A gantry's columns stand on hollow levelling screws, each over an anchor in a concrete floor. This part spreads one screw's load on the concrete.

- Floor: flat locally; pressure at most 10 MPa.
- Anchor: M24, upright, on the common axis.
- Levelling screw: its lower end is 44 mm in diameter with a 25 mm bore and a 1 mm chamfer. The end face must stand 15 mm above the floor, and the screw must not walk sideways.
- Load: 40 kN from the tightened anchor, plus 45 kN when the gantry hits its buffers.
- Room: 150 mm in diameter.
- Indoors, with coolant on the floor.
- 320 a year.

The pad has to turn 85 kN on a small ring into a pressure that concrete accepts. At 125 mm in diameter, with a 25 mm hole for the anchor and a 1 mm chamfer underneath, it bears on about 11,400 mm². That gives 7.5 MPa.

The screw's end stands in a recess 45 mm wide and 5 mm deep, with a 1 mm lead-in. Half a millimetre of play each side lets it turn during levelling, and the rim stops it walking. The ring under the screw sees about 95 MPa, so mild steel is enough.

With 15 mm under the screw and the 5 mm rim, the pad is 20 mm thick. Every surface is round about one axis, so it is turned from a sawn slug in two chuckings. The upper edge has a 3 mm chamfer. Zinc plating suits the wet floor.

The model, in OpenSCAD:

```openscad
// Floor pad.

$fn = 192;

pad_d = 125;
pad_t = 20;
pad_seat = 5;
jack_neck = 44;
jack_bore = 25;

// The half section (radius, z) of the pad.
pad_profile = [
    [jack_bore / 2, 0],
    [pad_d / 2 - 1, 0],
    [pad_d / 2, 1],
    [pad_d / 2, pad_t - 3],
    [pad_d / 2 - 3, pad_t],
    [jack_neck / 2 + 1.5, pad_t],
    [jack_neck / 2 + 0.5, pad_t - 1],
    [jack_neck / 2 + 0.5, pad_t - pad_seat],
    [jack_bore / 2, pad_t - pad_seat]
];

module pad() {
    rotate_extrude()
        polygon(pad_profile);
}

pad();
```
